Beside a turbocharger, the edge of a heat shield is held to the exhaust pipe by one M6 x 8 screw, driven from outside. The piece wanted here gives that screw its hold on a cone of 1.5 mm stainless 304. Measured along the skin from the start of the piece's foot, a flange stands in the way at 36 mm; the skin's radius at the foot is about 45 mm. The shield pulls with up to 20 N, the screw's tip must not touch the skin, and the pipe's gas is at 900 °C. Yearly need: 400.

The screw needs thread and, below it, free depth. A strip of 2.5 mm 304, 12 mm wide, gives both with one bend: 10 mm lie flat for welding, and the rest rises at 28° to a round end tapped M6.

At the hole the strip is high enough for an 8 mm screw, even with nothing under its head, to stay about 0.5 mm off the skin. The tab covers 29 mm, so it stops short of the flange.

The thread has only 2.5 turns, which suits a light shield and no more. The 20 N pull acts about 15 mm from the start of the bend: 20 x 15 / 12.5 mm³ = 24 MPa.

The tab is laser cut, bent, drilled and tapped. Its inside bend radius of 3 mm exceeds the thickness, so the bend won't crack.

The model, in CadQuery:

```python
"""Shield tab.

The foot starts at z = 0 and runs along Z. The pipe's skin lies at x = -1.25, and +X points away from it.
"""

import math
import cadquery as cq

TAB = [("FEED", 10), ("BEND", 28, 4.25), ("FEED", 19)]
TAB_T = 2.5
TAB_W = 12
TAB_THREAD = 6

(_, rise), (_, angle, radius), (_, run) = TAB
inner = radius - TAB_T / 2
outer = radius + TAB_T / 2


def swing(angle, r, feed=0):
    """The point (x, z) at radius r round the bend, then fed straight on."""
    a = math.radians(angle)
    return (
        radius - r * math.cos(a) + feed * math.sin(a),
        rise + r * math.sin(a) + feed * math.cos(a),
    )


# The strip in side view, up to the centre of the eye
to_eye = run - TAB_W / 2
strip = (
    cq.Workplane("XZ")
    .moveTo(-TAB_T / 2, 0)
    .lineTo(*swing(0, outer))
    .threePointArc(swing(angle / 2, outer), swing(angle, outer))
    .lineTo(*swing(angle, outer, to_eye))
    .lineTo(*swing(angle, inner, to_eye))
    .lineTo(*swing(angle, inner))
    .threePointArc(swing(angle / 2, inner), swing(0, inner))
    .lineTo(TAB_T / 2, 0)
    .close()
    .extrude(TAB_W / 2, both=True)
)

# The mid-plane of the strip at the eye; x runs on along the strip
a = math.radians(angle)
eye_x, eye_z = swing(angle, radius, to_eye)
TAB_EYE = cq.Plane(
    origin=(eye_x, 0, eye_z),
    xDir=(math.sin(a), 0, math.cos(a)),
    normal=(-math.cos(a), 0, math.sin(a)),
)

eye = cq.Workplane(TAB_EYE).circle(TAB_W / 2).extrude(TAB_T / 2, both=True)
thread = cq.Workplane(TAB_EYE).circle(TAB_THREAD / 2).extrude(TAB_T, both=True)

result = strip.union(eye).cut(thread)
```
